A small gearmotor turns a cooker's wok through a pair of gears. Your part hangs the motor under a horizontal plate and closes the hatch through which motor and gear are changed.

Datum: the motor's shaft, on the plate's underside; y points away from the wok.

- The hatch is 65 mm across, centred at y 7.5. The gear, 63 mm across, runs above the mount, and its hub starts 0.5 mm above the datum.
- M4 nuts sit in the plate at x −50 and 35, y −23 and 33. They are placed accurately and must fix the gears' distance with no setting.
- The motor's face has a 14 mm pilot, 3 mm high, and M4 threads at x −28 and 12, y ±14. The motor weighs 0.36 kg.
- A side wall's flange lies against the plate's underside. Its straight edge passes 60.5 mm from the shaft, measured square to the edge, in the direction 30° from x toward y.

The teeth push with up to 76 N. Greasy water may lie on the plate, and mains parts lie below it. For removal, the unit slides 7.5 mm along y and drops. 800 a year.

A flat plate is enough: it carries the motor below and covers the hatch from beneath. I make it of 3 mm stainless 304, laser cut, as thick as the motor's pilot is high, so nothing stands up under the gear's hub.

The outline is 103 × 77 mm with 14 mm corners. They clear the wall's flange by 4.5 mm, and by 0.8 mm when the unit is slid for removal; a square corner would strike it. It overlaps the hatch by at least 6 mm all round, which gives room for a smear of sealant.

To fix the gears' distance, the four holes for the plate's nuts are 4.2 mm, so an M4 screw leaves only 0.1 mm to either side. Slots would have to be set after each change. The pilot hole is 14.2 mm.

The sealant round the hatch does not close that hole: the pilot leaves a gap of 0.1 mm all round, and past a dry motor face water in the hatch would seep through it to the mains parts. So I bed the motor's face in a smear of the same sealant, unbroken round the pilot and round each of the four screw holes, and kept off the shaft. It goes on before the motor is screwed on, and afresh at each change of motor.

The motor's screws are countersunk, 9 mm across. One of them, at x −28, y −14, lies 35 mm from the hatch's centre and so under the plate; a raised head there would hold the mount off its seat.

The edges are tumbled.

CAD program (CadQuery, mm):

```python
"""Motor mount. It shuts the hatch in the plate above it, on a smear of non-setting sealant. The motor's face is bedded in the same, unbroken round the pilot and each screw hole. Motor and gear come out with it, downward. z is 0 on the mount's underside, so the brief's datum, the plate's underside, is at z = 3."""

import cadquery as cq


def grid(xs, ys):
    return [(x, y) for y in ys for x in xs]


CLEAR = {3: 3.4, 4: 4.5, 5: 5.5, 6: 6.6}
CLOSE_HOLE = 4.2
SUNK_HEAD = 9
WOK_MOTOR_PILOT = (14, 3)
WOK_MOTOR_SCREWS = grid((-28, 12), (-14, 14))
MOUNT_T, MOUNT_X, MOUNT_Y, MOUNT_SCREWS = 3, (-59, 44), (-31, 46), grid((-50, 35), (-23, 33))  # about the motor's shaft, y away from the wok
CENTRE = [(0, 0)]

mount = (
    cq.Workplane("XY", origin=(MOUNT_X[0], MOUNT_Y[0], 0))
    .box(MOUNT_X[1] - MOUNT_X[0], MOUNT_Y[1] - MOUNT_Y[0], MOUNT_T, centered=False)
    .edges("|Z")
    .fillet(14)
    .faces(">Z")
    .workplane(origin=(0, 0, MOUNT_T))
    .pushPoints(CENTRE)
    .hole(WOK_MOTOR_PILOT[0] + 0.2)
    .pushPoints(MOUNT_SCREWS)
    .hole(CLOSE_HOLE)
    .pushPoints(WOK_MOTOR_SCREWS)
    .cskHole(CLEAR[4], SUNK_HEAD, 90)
)

result = mount
```
